Two battery packs ride on opposite sides of a drone's round column, and each needs a seat that fits between pack and column and holds the pack up while its straps are undone; that makes 200 a year. Taking the column's axis and the pack's underside as datums, the column is 84 mm across and has M4 threaded nuts at 25 degrees either side of the pack's midline, 7 and 121 mm up, with heads 6.9 mm across and 0.5 mm proud; the pack is 45 mm deep, 76 mm wide, 172 mm high and 1.01 kg, and its inner face, with a 1 mm rubber pad behind it, stands 45.5 mm from the axis. A plug parked on that face, 17.5 to 34.5 mm to one side of the midline, stands 5 mm out toward the column from 148 mm up. A hard landing presses the pack down with 35 N, and a leg bracket below rises to 5.5 mm under the pack and reaches 18.2 mm to one side of the midline. As the leg in it folds, its top swings up to 3.6 mm under the pack.

The seat has to blend a flat pack into a round column with little material, and at 200 a year sintered PA12 does that without tooling.

A plate 64 x 150 mm backs the pack. It is 3 mm thick, thinning to 2.5 mm where the column comes closest. At each row of nuts a 3 mm curved wing wraps the column and takes two M4 screws. Shallow pockets swallow the nuts' heads, so the wings lie flat. Ribs of 3 mm between the rows lean the plate on the column.

The shelf is 3 mm thick and reaches 42 mm under the 45 mm pack. With the pack's centre 22.5 mm out and 86 mm up, it can tilt more than 12 degrees before an unstrapped pack falls off. Two brackets stiffen the shelf from below. They stand 21 mm either side of the midline, so the leg's bracket fits between them.

The part in CadQuery (millimetres):

```python
"""Battery saddle."""

from math import cos, radians, sin
import cadquery as cq

M4_CLEAR = 4.5
PRINT_PLAY = 0.35  # beside a sintered face
COLUMN_D = 84
RIVET_HEAD = 6.9
RIVET_LIP = 0.5
SADDLE_ANGLE, SADDLE_ROWS = 25, (231, 345)  # of its screws: from the x axis, and their heights
PACK_Z = 224
SADDLE_FACE, SADDLE_T, SADDLE_W, SADDLE_H = 44.5, 3, 64, 150
SHELF, BRACKET_Y, BRACKET_H = (43, 46, 3), 21, 8  # an unstrapped pack stands on it to a tilt of 12 degrees
WING_T, WING_H, WING_SPAN, WING_RIB = 3, 14, 33, 1.5
SADDLE_RIBS, SADDLE_RIB = (-BRACKET_Y, -11, 11, BRACKET_Y), 3


def polar(radius, angle):
    return radius * cos(radians(angle)), radius * sin(radians(angle))


SADDLE_ANGLES = (-SADDLE_ANGLE, SADDLE_ANGLE)


def radial(angle, radius, z):
    """A place whose z points out from the column."""
    return cq.Workplane(cq.Plane(origin=(*polar(radius, angle), z), xDir=(0, 0, -1), normal=(*polar(1, angle), 0)))


saddle = (
    cq.Workplane("YZ", origin=(SADDLE_FACE, 0, 0))
    .center(0, SADDLE_H / 2 - SHELF[2])
    .rect(SADDLE_W, SADDLE_H)
    .extrude(-SADDLE_T)
    .edges("|X")
    .fillet(4)
)
shelf = (
    cq.Workplane("XY", origin=(SADDLE_FACE - 1, 0, -SHELF[2]))
    .box(SHELF[0] + 1, SHELF[1], SHELF[2], centered=(False, True, False))
    .edges("|Z and >X")
    .fillet(6)
)
saddle = saddle.union(shelf)

back = polar(COLUMN_D / 2, WING_SPAN)[0]
for y in (-BRACKET_Y, BRACKET_Y):  # under the shelf, each side of a leg's clevis
    bracket = (
        cq.Workplane("XZ", origin=(0, y, 0))
        .polyline([
            (back, -SHELF[2]),
            (back, -SHELF[2] - BRACKET_H),
            (SADDLE_FACE, -SHELF[2] - BRACKET_H),
            (SADDLE_FACE + SHELF[0] - 6, -SHELF[2]),
        ])
        .close()
        .extrude(SADDLE_RIB / 2, both=True)
    )
    saddle = saddle.union(bracket)

wing_reach = SADDLE_FACE / cos(radians(WING_SPAN))
rib_w = 2 * polar(COLUMN_D / 2 + WING_T, WING_SPAN)[1] + 1
for z in SADDLE_ROWS:  # a wing on the column at each row of screws, between two ribs
    row = cq.Workplane("XY", origin=(0, 0, z - PACK_Z))
    sector = (
        row.polyline([(0, 0), polar(wing_reach, -WING_SPAN), polar(wing_reach, WING_SPAN)])
        .close()
        .extrude(WING_H / 2, both=True)
    )
    wing = row.circle(COLUMN_D / 2 + WING_T).extrude(WING_H / 2, both=True).intersect(sector)
    saddle = saddle.union(wing)
    for k in (-1, 1):
        rib = cq.Workplane("XY", origin=(back, 0, z - PACK_Z + k * (WING_H + WING_RIB) / 2)).box(
            SADDLE_FACE - back, rib_w, WING_RIB, centered=(False, True, True)
        )
        saddle = saddle.union(rib)

levels = [-SHELF[2], *[z - PACK_Z + k * WING_H / 2 for z in SADDLE_ROWS for k in (-1, 1)], SADDLE_H - SHELF[2]]
for foot, top in zip(levels[::2], levels[1::2]):  # lean the plate and its shelf on the column
    for y in SADDLE_RIBS:
        rib = cq.Workplane("XY", origin=(back, y, foot)).box(
            SADDLE_FACE - back, SADDLE_RIB, top - foot, centered=(False, True, False)
        )
        saddle = saddle.union(rib)

saddle = saddle.cut(cq.Workplane("XY").circle(COLUMN_D / 2).extrude(SADDLE_H, both=True))

for a in SADDLE_ANGLES:
    for z in SADDLE_ROWS:
        seat = radial(a, COLUMN_D / 2, z - PACK_Z)
        saddle = (
            saddle.cut(seat.circle(RIVET_HEAD / 2 + PRINT_PLAY).extrude(RIVET_LIP, both=True))
            .cut(seat.circle(M4_CLEAR / 2).extrude(WING_T + 12))
            .cut(radial(a, COLUMN_D / 2 + WING_T, z - PACK_Z).circle(4.2).extrude(12))
        )

result = saddle
```
